The rear ball bearing of a small servo motor fixes the shaft lengthways, because an optical encoder behind it works with a 0.15 mm gap. This part keeps the bearing's outer ring from moving forward.
- Datum: front face of the bearing, shaft axis.
- Bearing: 15 mm outside, standing 0.15 mm proud of its housing. The inner ring, 8.9 mm across, turns.
- Screws: two M2 from behind, at 11.2 mm each side of the axis. Their tips end 0.7 mm in front of the datum. The housing has a pocket round each, 3.5 mm across and 1.15 mm deep from the datum.
- Room: radius 14.5 mm. Live solder pins end 2.7 mm in front of the datum; stay at least 1 mm from them.
- Load: 29 N forward.
- Needed: 30,000 a year.

The screws come from behind, so this part must hold the threads, yet only 1.7 mm is free in front of the bearing. A plate thick enough for good threads would crowd the live pins.

I stamp it from 1.2 mm DC01 sheet and draw a collar 0.8 mm high at each screw, pointing back into the housing's pocket. That gives 2 mm of M2 thread, of which the screw fills 1.5, and its tip stays below the front face. The collar is 2.6 mm across, because the sheet yields only 2.2 mm³ of steel when a 1 mm pilot is opened to the 1.82 mm hole for a forming tap. That fills a collar of this size; one 3.2 mm across would take 4.4 mm³ and couldn't be drawn.

The plate is a 19.5 mm disc with two ears, 6 mm wide, that reach 14.2 mm from the axis. Its bore of 12.5 mm lets it overlap the outer ring by 1.25 mm and clears the turning inner ring by 1.8 mm. Since the bearing stands proud, the screws pull the plate onto the ring before it can touch the housing. Zinc plating protects the steel.

CAD program (build123d, mm):

```python
"""Bearing retainer. Its front face lies at z = 0 and Z points to the rear, so the bearing's front face is at z = 1.2."""

from math import hypot
from build123d import *

REAR_HOLE_D = 12.5
RETAINER_T, RETAINER_D, RETAINER_AT, RETAINER_EAR = 1.2, 19.5, 11.2, 3
RETAINER_COLLAR, RETAINER_COLLAR_D = 0.8, 2.6  # as wide as the steel from a 1 mm pilot fills
RETAINER_SCREWS = [(0, RETAINER_AT), (0, -RETAINER_AT)]
UP = (Align.CENTER, Align.CENTER, Align.MIN)

with BuildPart() as retainer:
    with BuildSketch() as plate:
        Circle(RETAINER_D / 2)
        SlotCenterToCenter(2 * RETAINER_AT, 2 * RETAINER_EAR, rotation=90)
        fillet([v for v in plate.vertices() if abs(hypot(v.X, v.Y) - RETAINER_D / 2) < 0.01 and abs(v.Y) > 1], 1)
        Circle(REAR_HOLE_D / 2, mode=Mode.SUBTRACT)
    extrude(amount=RETAINER_T)
    # Drawn collars give the M2 threads a diameter's length
    with Locations(*RETAINER_SCREWS):
        Cylinder(RETAINER_COLLAR_D / 2, RETAINER_T + RETAINER_COLLAR, align=UP)
        Cylinder(1, RETAINER_T + RETAINER_COLLAR, align=UP, mode=Mode.SUBTRACT)

result = retainer.part
```
